In an air gripper, a roller carries the piston's pull into the curved slot of each jaw. The slot is 8.2 mm wide in a hardened tongue 9 mm thick, and its loaded flank is convex with a radius of 7.9 mm. The roller turns on a hardened 5 mm pin across a fork 9.6 mm wide. It presses on the flank with 950 N in normal gripping at 7 bar, and with up to 1,900 N before friction when one jaw grips alone. It is greased only at assembly and must last millions of short strokes. The yearly need is 1,600.

Contact with the flank sets the material. Over 8.8 mm of contact, 950 N gives about 1.2 GPa and 1,900 N about 1.7 GPa, so the roller is 100Cr6, turned, hardened, and ground inside and out.

At 8 mm across it has 0.2 of play in the slot, enough to roll on one flank without touching the other. A length of 9.4 leaves 0.2 in the fork and covers the tongue. The bore is 5.05 for a running fit on the pin.

A groove 1.5 wide and 5.7 across in the middle of the bore stores the grease. That leaves 7.3 mm of bearing length, so the worst load makes 1,900 / (5 × 7.3) = 52 MPa on the pin. The four edges at its ends have 0.3 chamfers.

CAD program (CadQuery, mm):

```python
"""Roller."""

import cadquery as cq

MOUTH = 0.3  # chamfer on the end edges, of the bore and of the outside
FORK = 9.6
CAM_PIN_RUN = 5.05
ROLLER_D, ROLLER_L = 8, FORK - 0.2
GREASE_D, GREASE_W = 5.7, 1.5  # a groove in the roller's bore holds its grease

roller = (
    cq.Workplane("XY")
    .cylinder(ROLLER_L, ROLLER_D / 2)
    .faces(">Z")
    .workplane()
    .hole(CAM_PIN_RUN)
    .edges("%CIRCLE")
    .chamfer(MOUTH)
    .cut(cq.Workplane("XY").cylinder(GREASE_W, GREASE_D / 2))
)

result = roller
```
